- Job: a fairing that closes the gap between an aircraft's hull and its front left arm root. It carries no arm load, only air and handling.
- Datum: aircraft centre, nose to -y, left +x; heights from the top of the 3 mm belly plate.
- Arm line: runs outward at 45° between nose and left side, rises 4°, and passes 40 mm high at radius 215.
- Arm socket: has a ring 42 mm in diameter, from radius 209 to 220 on that line.
- A hand-turned collar starts at radius 221; stay clear of it.
- Hull: its outside passes (99,-177), (119,-135) and (132,-84) in plan at the plate, and leans in about 1 mm by 40 mm up. An opening 50 mm wide in y, centred on y = -122, open at the bottom and reaching 60 mm up, must be covered.
- Belly plate: a 3.4 mm hole at radius 158 under the arm line.
- Sun, dust and drizzle. 150 a year.

The inner edge has to follow a double-curved hull at an angle, and only 150 are needed, so I print it in PA12 powder instead of paying for a mould.

The body is a round cap, 76 mm across with a 2 mm wall and a 9 mm rounded end. It ends at radius 213, about 7.5 mm short of the collar. Its end has a 42.6 mm hole that rides on the socket's ring with 0.3 mm all round, so the ring centres it.

Where the cap meets the hull it spreads into a flange about 1 mm thick, with a 4 mm blend. The flange lies 0.15 mm off the skin and covers the opening's edge. The lower front corner is the farthest, 47 mm from the arm line, so the flange is 98 mm across, measured square to that line; at 92 mm it would stop 2 mm short there over the lowest 1 mm. The underside is cut flat, level with the bottom of the belly plate.

Inside, a solid foot 14 mm wide and 9 mm high stands on the plate. Its 4 mm hole takes a heat-set M3 insert, so one screw from below holds the fairing.

The part in CadQuery (millimetres):

```python
"""Front left boss, in its place on the aircraft. z = 0 is the ground, 305 mm below the top of the belly plate."""

import math
import cadquery as cq

ROTOR_RADIUS, POD_Z, DIHEDRAL = 600, 372, 4
ARM_ANGLE = 315
BELLY_Z = 302
PLATE = 3
FLOOR_Z = BELLY_Z + PLATE
SHELL_WALL = 2
SHELL_GAP = 0.3
HULL_PLAN = [(0, -229), (42, -224), (75, -208), (99, -177), (119, -135), (132, -84), (137, 0), (134, 80), (125, 140), (107, 185), (63, 214), (0, 222)]
HULL_LEVELS = [(280, -0.5, -0.5, -0.5), (302, 0, 0, 0), (320, 0.4, 0.5, 0.4), (340, 0.8, 1.2, 0.8), (360, 1.3, 2.5, 1.3), (380, 2.2, 5, 2), (398, 4.5, 10, 4), (413, 10, 19, 10), (424, 23, 34, 25), (431, 41, 56, 46), (436, 60, 78, 70)]
BOSS_D, BOSS_END, BOSS_LENGTH, BOSS_ROUND, BOSS_BLEND, BOSS_FLANGE = 76, 387.5, 75, 9, 4, 1.2
BOSS_FLANGE_D = 98  # covers the opening's lower front corner, 47 mm from the arm line
BOSS_FOOT, BOSS_SCREW_RADIUS, BOSS_INSERT = (14, 9), 158, (4, 3, 6)
SOCKET_RING_D = 42


def along_arm(inward):
    """A place on the arm's axis, with z pointing outward and -x up."""
    return (
        cq.Location((0, 0, 0), (0, 0, 1), ARM_ANGLE)
        * cq.Location((ROTOR_RADIUS, 0, POD_Z))
        * cq.Location((0, 0, 0), (0, 1, 0), -DIHEDRAL)
        * cq.Location((-inward, 0, 0))
        * cq.Location((0, 0, 0), (0, 1, 0), 90)
    )


def hull_outline(z, side, nose, tail):
    """The hull's plan at one height, drawn in by so much at side, nose and tail."""
    width, front, back = max(x for x, _ in HULL_PLAN), -HULL_PLAN[0][1], HULL_PLAN[-1][1]
    half = [(x * (1 - side / width), y * (1 - (nose / front if y < 0 else tail / back)), z) for x, y in HULL_PLAN]
    points = half + [(-x, y, z) for x, y, z in half[-2:0:-1]]
    plan = HULL_PLAN + [(-x, y) for x, y in HULL_PLAN[-2::-1]]
    steps = [math.dist(a, b) for a, b in zip(plan, plan[1:])]
    parameters = [sum(steps[:k]) for k in range(len(plan))]
    edge = cq.Edge.makeSpline([cq.Vector(*p) for p in points], periodic=True, parameters=parameters)
    return cq.Wire.assembleEdges([edge])


def slope_at(rows, k):
    a, b = rows[max(k - 1, 0)], rows[min(k + 1, len(rows) - 1)]
    return math.atan2(b[1] - a[1], b[0] - a[0])


def hull_body(depth):
    """The hull's leaning wall as a solid, so deep under its skin. The boss stays below the roof."""
    levels = []
    for k, (z, *insets) in enumerate(HULL_LEVELS):
        lean = slope_at(HULL_LEVELS, k)
        levels.append(hull_outline(z - depth * math.sin(lean), *(v + depth * math.cos(lean) for v in insets)))
    return cq.Workplane(obj=cq.Solid.makeLoft(levels))


def boss():
    """A fairing that rides on the arm socket's ring, blends into the hull and is screwed to the belly by its foot."""
    place = along_arm(BOSS_END)
    inside, hole = BOSS_D / 2 - SHELL_WALL, SOCKET_RING_D / 2 + SHELL_GAP

    outside = cq.Workplane("XY").circle(BOSS_D / 2).extrude(-BOSS_LENGTH).edges(">Z").fillet(BOSS_ROUND)
    hollow = (
        cq.Workplane("XY", origin=(0, 0, -SHELL_WALL))
        .circle(inside)
        .extrude(SHELL_WALL - BOSS_LENGTH)
        .edges(">Z")
        .fillet(BOSS_ROUND - SHELL_WALL)
        .union(cq.Workplane("XY").circle(hole).extrude(-BOSS_LENGTH / 2))
    )
    flange = cq.Workplane("XY").circle(BOSS_FLANGE_D / 2).extrude(BOSS_LENGTH, both=True)

    foot = (
        cq.Workplane("XY")
        .box(BOSS_LENGTH / 2, *BOSS_FOOT, centered=(False, True, False))
        .translate((BOSS_SCREW_RADIUS - BOSS_FOOT[0] / 2, 0, FLOOR_Z))
        .rotate((0, 0, 0), (0, 0, 1), ARM_ANGLE)
    )
    room = hull_body(-SHELL_GAP / 2).union(hollow.val().moved(place)).cut(foot)  # the foot stays

    screw_hole = (
        cq.Workplane("XY", origin=(0, 0, FLOOR_Z))
        .center(BOSS_SCREW_RADIUS * math.cos(math.radians(ARM_ANGLE)), BOSS_SCREW_RADIUS * math.sin(math.radians(ARM_ANGLE)))
        .circle(BOSS_INSERT[0] / 2)
        .extrude(BOSS_FOOT[1])
    )
    below = cq.Workplane("XY").box(ROTOR_RADIUS, ROTOR_RADIUS, BELLY_Z, centered=(True, True, False))

    return (
        hull_body(-BOSS_FLANGE)
        .union(outside.val().moved(place))
        # the seam between boss and hull
        .edges()
        .filter(lambda e: e.geomType() not in ("LINE", "CIRCLE") and e.Center().x > 50)
        .fillet(BOSS_BLEND)
        .intersect(flange.val().moved(place))
        .cut(below)
        .cut(room)
        .cut(screw_hole)
    )


result = boss()
```
